- Closes the top of a belt box and holds a screw's bearing housing and a servo motor side by side, with their shafts parallel.
- Datum: screw axis at (0, 0), x toward the motor.
- Housing, on top: 69.96 mm spigot, 5 mm high; M8 threads at (±44, ±44); 6 mm dowel at (0, −47).
- Motor, on top at x 202.5: 130 mm square flange, 110 mm pilot 5 mm high, M8 bolts on a 145 mm circle at 45°. It must slide 4 mm in and 3 mm out.
- Box, below: x −68 to 278, y ±74. M4 threads at x 7, 78, 149 and 220 with y ±68; also at (−62, ±45) and (272, ±45).
- Also on top: M4 threads at (106, 2) and (124, 2), M5 at (102, 63).
- The belt's track ends 7 mm below the plate.
- Load: 500 N between the shafts, and a 6.4 kg motor.
- 200 a year.

The plate must fix one shaft, let the other slide, and keep both square to the same face. I mill it from 10 mm 6061 plate, with the housing's seat and the motor's slots cut in one set-up. It measures 344 x 146 mm, 1 mm inside the box all round.

The housing's spigot sits in a 70 mm bore. The motor's pilot runs in a slot 110.2 mm wide, and its bolts in 9 mm slots. These slots have 7 mm of travel, set 0.5 mm toward the housing, which gives the 4 mm in and 3 mm out.

Two of the four M8 heads for the housing lie over the belt. Counterbores 5 mm deep leave 5 mm of plate under them, and the 8 mm heads stand 3 mm proud, 4 mm clear of the belt's track. The M4 heads are sunk from above because the motor's flange slides over the edges of some of them. The faces are polished.

CAD program (CadQuery, mm):

```python
"""Motor plate."""

import math
import cadquery as cq


def circle(d, *angles):
    """Places on a bolt circle."""
    return [(d / 2 * math.cos(math.radians(a)), d / 2 * math.sin(math.radians(a))) for a in angles]


def four(x, y, centre=(0, 0)):
    """The corners of a rectangle."""
    return [(centre[0] + i * x, centre[1] + j * y) for i, j in ((1, 1), (-1, 1), (-1, -1), (1, -1))]


CLEARANCE = {3: 3.4, 4: 4.5, 5: 5.5, 6: 6.6, 8: 9.0}
COUNTERBORE = {4: 7.5, 5: 9.5, 6: 11.0, 8: 14.0}
HEAD_ROOM = {4: 4.5, 5: 5.5, 6: 6.5, 8: 8.5}  # counterbore depth
LEAD = 0.5  # lead-in chamfer of bores, spigots and dowel holes
BOX_LEFT = -68
BOX_RIGHT = 278
BOX_W = 148
BOX_WALL = 12
PLATE_T = 10
PLATE_INSET = 1
PLATE_R = 5
BOX_SCREW_X = 7
BOX_SCREW_PITCH = 71
BOX_END_SCREW_Y = 45
SIDE_SCREWS = [(BOX_SCREW_X + k * BOX_SCREW_PITCH, s * (BOX_W - BOX_WALL) / 2) for s in (-1, 1) for k in range(4)]
LEFT_SCREWS = [(BOX_LEFT + BOX_WALL / 2, s * BOX_END_SCREW_Y) for s in (-1, 1)]
END_SCREWS = [(BOX_RIGHT - BOX_WALL / 2, s * BOX_END_SCREW_Y) for s in (-1, 1)]
BOX_SCREWS = SIDE_SCREWS + LEFT_SCREWS + END_SCREWS
MOTOR_X = 202.5  # centre distance of a 630 mm belt on 24 and 64 teeth
MOTOR_PILOT = 110
MOTOR_BOLTS = circle(145, 45, 135, 225, 315)
SLACKEN, TIGHTEN = 4, 3  # travel of the motor in its slots
HOUSING_SPIGOT = 70
HOUSING_SCREWS = four(44, 44)
HOUSING_DOWEL, HOUSING_SCREW_SUNK = [(0, -47)], 5  # the heads stay 4 above the belt's track
FLANGE_W = 130
BLOCK_W = 32
BAR_X = FLANGE_W / 2 + BLOCK_W
BAR_T = 10
BAR_FOOT = [(BAR_X + BAR_T / 2, 63)]
POST_X = 115
POST_Y = 2
POST_SCREWS = [(POST_X + s * 9, POST_Y) for s in (-1, 1)]

SLOT_X, SLOT_TRAVEL, PILOT_SLOT = MOTOR_X + (TIGHTEN - SLACKEN) / 2, TIGHTEN + SLACKEN, MOTOR_PILOT + 0.2

plate = (
    cq.Workplane("XY")
    .pushPoints([((BOX_LEFT + BOX_RIGHT) / 2, 0)])
    .rect(BOX_RIGHT - BOX_LEFT - 2 * PLATE_INSET, BOX_W - 2 * PLATE_INSET)
    .extrude(PLATE_T)
    .edges("|Z")
    .fillet(PLATE_R)
    .faces(">Z")
    .edges()
    .chamfer(LEAD)
)

# the motor slides in these to tension the belt
plate = (
    plate.pushPoints([(SLOT_X, 0)])
    .slot2D(SLOT_TRAVEL + PILOT_SLOT, PILOT_SLOT)
    .cutBlind(PLATE_T)
    .pushPoints([(SLOT_X + x, y) for x, y in MOTOR_BOLTS])
    .slot2D(SLOT_TRAVEL + CLEARANCE[8], CLEARANCE[8])
    .cutBlind(PLATE_T)
)

# screws with their heads in the underside
for spots, size, room in ((HOUSING_SCREWS, 8, HOUSING_SCREW_SUNK), (BAR_FOOT, 5, HEAD_ROOM[5])):
    plate = (
        plate.pushPoints(spots)
        .circle(COUNTERBORE[size] / 2)
        .cutBlind(room)
        .pushPoints(spots)
        .circle(CLEARANCE[size] / 2)
        .cutBlind(PLATE_T)
    )

# holes from the top
plate = (
    plate.faces(">Z")
    .workplane(origin=(0, 0, 0))
    .pushPoints([(0, 0)])
    .cskHole(HOUSING_SPIGOT, HOUSING_SPIGOT + 2 * LEAD, 90)
    .pushPoints(HOUSING_DOWEL)
    .cskHole(6, 6 + 2 * LEAD, 90)
    .pushPoints(BOX_SCREWS)
    .cboreHole(CLEARANCE[4], COUNTERBORE[4], HEAD_ROOM[4])
    .pushPoints(POST_SCREWS)
    .hole(CLEARANCE[4])
)

result = plate
```
